Design the moving half of a drone arm's folding joint. The arm's axis is x, and x = 0 is at the hinge pin.

- Holds a carbon tube, 35 ±0.05 mm outside and 32 inside, that starts at x = 4 and has 4.1 mm holes at x = 22 and 48 on its -y side.
- Swings 112° on an upright 6 mm pin at y = 25, between bush faces 42.6 mm apart.
- Open, its -y side lies in a fixed half-round tongue of 20.6 mm radius.
- A sleeve then locks both. The knuckle provides the +y half of an M52 × 4 thread from x = 12 to 34, and of a cone from radius 23.6 at x = 39 to 22.4 at x = 54. The sleeve's mouth may reach x = 9. Beyond the cone it leaves a radius of 20.7 mm, up to x = 63 at the least.
- An 11 mm cable bundle slides through.
- The rotor lifts 150 N at x = 438.
- 3,000 a year.

150 N at 438 mm is 66 N m at the pin. If the pin took all of it, the ends of a boss 42.4 mm high would each carry about 1.6 kN, so the link from barrel to boss matters most. I make it a 5 mm web, blended into the barrel at 3.5 mm and backed by two ribs that stay behind the sleeve's mouth.

Thread, cone, barrel and boss in one piece call for moulding, in glass-filled nylon. The tube's socket is then milled to 35.3 mm, which leaves a 0.15 mm glue line over 59 mm and a surface that glue can key to. Two countersunk rivets back up the glue, with their heads 0.4 mm below the barrel so that the tongue clears them. The head of a countersunk blind rivet has 120°, and would bear on its rim only in a 90° countersink. So I cut the countersinks at 120° and 8.9 mm across at the barrel's surface, which sets the 7.5 mm heads at that depth.

The half thread and cone are cored out to five lands, which avoids a thick lump. They stand clear of the tongue's edges, so the sleeve presses the barrel into the tongue. The cable's way is flared at the hinge, where the bundle slides.

CAD program (FreeCAD, mm):

```python
"""Hinge knuckle."""

import math

import FreeCAD as App
import Part
from FreeCAD import Vector

PIVOT_Y = 25
DRAFT = 0.6
LEAD_IN = 0.6  # the chamfer at the mouth of the tube's socket
PIN_D = 6
LOCK_D, LOCK_PITCH, LOCK_FROM, LOCK_TO = 52, 4, 12, 34  # M52 x 4
LOCK_PLAY, LOCK_ROOT = 0.3, 1.24  # off the moulded crests, and the groove's width at its root, which leaves 0.45 between the flanks
TONGUE_R, TONGUE_END, CONE_FROM, CONE_TAPER = 23.6, 54, 39, 0.08
LOCK_RESERVE = 3  # how much further the sleeve can be screwed on to take up tolerance and wear
KNUCKLE_D, KNUCKLE_L, KNUCKLE_LIP, KNUCKLE_BOSS = 41, 63, 3, (13, 21.2)
KNUCKLE_LANDS = [(0, 5.5, 27), (13, 17, 27), (16, 27, 2.2)]  # from y, to y and half height
WEB_FROM, WEB_TO, WEB_FOOT, WEB_Z = 0.1, 5.1, 2, 20.8  # the web between the barrel and the pin's boss
WEB_FILLET, WEB_RIB_R = 3.5, 27  # its blend into the barrel, and the radius at which its two ribs meet it
KNUCKLE_BORE, KNUCKLE_FLARE = 35.3, 2  # the glue line, and the flare on which the leads slide
RIVETS, RIVET_HEAD, RIVET_SUNK, RIVET_ANGLE = (22, 48), 7.5, 0.4, 120  # the angle of a countersunk blind rivet's head
CROSS_HOLE = 4.1
TUBE_BORE = 32

ORIGIN = Vector(0, 0, 0)
X_AXIS, Y_AXIS, Z_AXIS = Vector(1, 0, 0), Vector(0, 1, 0), Vector(0, 0, 1)


def tan(degrees):
    return math.tan(math.radians(degrees))


def drafted_both(x0, x1, y0, y1, half, draft=DRAFT):
    """A rectangular prism that narrows both ways from its parting at z = 0."""
    inset = half * tan(draft)
    # the wedge narrows along y, and is then stood up along z
    wedge = Part.makeWedge(x0, 0, -y1, -y1 + inset, x0 + inset,
                           x1, half, -y0, -y0 - inset, x1 - inset)
    upper = wedge.rotated(ORIGIN, X_AXIS, 90)
    lower = upper.rotated(Vector(0, (y0 + y1) / 2, 0), X_AXIS, 180)
    return upper.fuse(lower)


def revolved(face, centre, axis):
    """A full turn of this face."""
    solid = face.revolve(centre, axis, 360)
    if solid.Volume < 0:
        solid.reverse()
    return solid


def spun(points):
    """A solid of revolution about the x axis from (radius, x) points."""
    corners = [Vector(x, 0, r) for r, x in points]
    solid = revolved(Part.Face(Part.makePolygon(corners + corners[:1])), ORIGIN, X_AXIS)
    # the seam lies clear of the lands and the rivets
    return solid.rotated(ORIGIN, X_AXIS, 45)


def lock_thread_groove():
    """The helical groove of the coarse lock thread, along x."""
    root, crest = TONGUE_R + 0.05, LOCK_D / 2 - LOCK_PLAY + 0.2
    half = LOCK_ROOT / 2 + (crest - root) * tan(30)
    turn = Part.Wire(Part.makeHelix(LOCK_PITCH, LOCK_PITCH, root))
    section = Part.makePolygon([Vector(root, 0, -LOCK_ROOT / 2), Vector(crest, 0, -half), Vector(crest, 0, half),
                                Vector(root, 0, LOCK_ROOT / 2), Vector(root, 0, -LOCK_ROOT / 2)])
    groove = turn.makePipeShell([section], True, True)
    if groove.Volume < 0:
        groove.reverse()
    groove = groove.rotated(ORIGIN, Z_AXIS, 90).rotated(ORIGIN, Y_AXIS, 90)
    return [groove.translated(Vector(x, 0, 0)) for x in range(LOCK_FROM - LOCK_PITCH, LOCK_TO, LOCK_PITCH)]


def cone_r(x):
    """The radius of the lock's cone, on tongue, knuckle and locked sleeve alike."""
    return TONGUE_R - (x - CONE_FROM) * CONE_TAPER


def knuckle_socket():
    """The tube's socket, bored to the glue line, and the flared way through its lip."""
    bore, way = KNUCKLE_BORE / 2, TUBE_BORE / 2 - 0.5
    lip = way + 0.1 * (KNUCKLE_LIP - KNUCKLE_FLARE) / (KNUCKLE_LIP + 0.3 - KNUCKLE_FLARE)
    return spun([(0, -1), (way + KNUCKLE_FLARE + 1, -1), (way, KNUCKLE_FLARE), (lip, KNUCKLE_LIP), (bore, KNUCKLE_LIP),
                 (bore, KNUCKLE_L - LEAD_IN), (bore + LEAD_IN, KNUCKLE_L), (bore + LEAD_IN, KNUCKLE_L + 1), (0, KNUCKLE_L + 1)])


def web_fillet():
    """It runs round the barrel from rib to rib, and ends just inside the barrel and the web's drafted face."""
    x, r, rib = WEB_TO - 0.4 + WEB_FILLET, KNUCKLE_D / 2 - 0.1 + WEB_FILLET, KNUCKLE_LANDS[1][0] + 1
    back = x - WEB_FILLET - 1
    middle = WEB_FILLET * math.sqrt(0.5)
    foot, top = Vector(x, 0, r - WEB_FILLET), Vector(x - WEB_FILLET, 0, r)
    arc = Part.Arc(foot, Vector(x - middle, 0, r - middle), top).toShape()
    sides = Part.makePolygon([top, Vector(back, 0, r), Vector(back, 0, 0), Vector(x, 0, 0), foot])
    blend = revolved(Part.Face(Part.Wire([arc] + sides.Edges)), ORIGIN, X_AXIS)
    return blend.common(drafted_both(0, LOCK_FROM, rib, PIVOT_Y, WEB_Z))


def web_ribs():
    """The two lands on the barrel's shoulders run on to the web, and rise behind the furthest place of the sleeve's mouth."""
    near, far, _ = KNUCKLE_LANDS[1]
    start, mouth, end = WEB_TO - 0.8, LOCK_FROM - LOCK_RESERVE, LOCK_FROM - 1
    ribs = spun([(0, start), (WEB_RIB_R, start), (TONGUE_R, mouth), (TONGUE_R, end), (0, end)])
    return ribs.common(drafted_both(0, LOCK_FROM, near, far, WEB_Z, 1))


def pin_boss():
    """The boss round the pin, which narrows both ways from its parting at z = 0."""
    boss_d, boss_z = KNUCKLE_BOSS
    end_r = (boss_d - 0.5) / 2
    profile = [(0, -boss_z), (end_r, -boss_z), (end_r + boss_z * tan(DRAFT), 0), (end_r, boss_z), (0, boss_z)]
    corners = [Vector(r, PIVOT_Y, z) for r, z in profile]
    pivot = Vector(0, PIVOT_Y, 0)
    boss = revolved(Part.Face(Part.makePolygon(corners + corners[:1])), pivot, Z_AXIS)
    # the seam lies within the web
    return boss.rotated(pivot, Z_AXIS, -66)


def knuckle_collet():
    """Its half of the collet is cored out to five lands. They stand off the tongue's edges, so that the sleeve presses the barrel into the tongue."""
    bore, start, crest = KNUCKLE_D / 2 - 1, LOCK_FROM - 3, LOCK_D / 2 - LOCK_PLAY
    collet = spun([(bore, start), (TONGUE_R, start), (TONGUE_R, LOCK_FROM), (crest, LOCK_FROM + 1.4), (crest, LOCK_TO - 1.4), (TONGUE_R, LOCK_TO), (TONGUE_R, CONE_FROM),
                   (cone_r(TONGUE_END), TONGUE_END), (bore, TONGUE_END)])
    grooves = lock_thread_groove()
    lands = []
    for near, far, half in KNUCKLE_LANDS:
        land = collet.common(drafted_both(LOCK_FROM - 2, TONGUE_END + 1, near, far, half, 1))
        for groove in grooves:
            land = land.cut(groove)
        lands += land.Solids
    return lands


def knuckle_barrel():
    """The barrel with its web and the pin's boss, still solid."""
    barrel = spun([(0, 0), (KNUCKLE_D / 2, 0), (KNUCKLE_D / 2, KNUCKLE_L - 1), (KNUCKLE_D / 2 - 1, KNUCKLE_L), (0, KNUCKLE_L)])
    web = drafted_both(WEB_FROM, WEB_TO, WEB_FOOT, PIVOT_Y, WEB_Z)
    for part in (web, web_fillet(), web_ribs(), pin_boss()):
        barrel = barrel.fuse(part)
    return barrel.removeSplitter()


knuckle = knuckle_barrel().cut(knuckle_socket())

pin_z = KNUCKLE_BOSS[1] + 1
knuckle = knuckle.cut(Part.makeCylinder(PIN_D / 2 + 0.05, 2 * pin_z, Vector(0, PIVOT_Y, -pin_z)))

# the rivets' holes and countersinks start 1 mm outside the barrel
sink_r = RIVET_HEAD / 2 + (RIVET_SUNK + 1) * tan(RIVET_ANGLE / 2)
for x in RIVETS:
    seat = Vector(x, -KNUCKLE_D / 2 - 1, 0)
    knuckle = knuckle.cut(Part.makeCylinder(CROSS_HOLE / 2, 7, seat, Y_AXIS))
    knuckle = knuckle.cut(Part.makeCone(sink_r, 0, sink_r / tan(RIVET_ANGLE / 2), seat, Y_AXIS))

for land in knuckle_collet():
    knuckle = knuckle.fuse(land)

result = knuckle.removeSplitter()
Part.show(result)
```
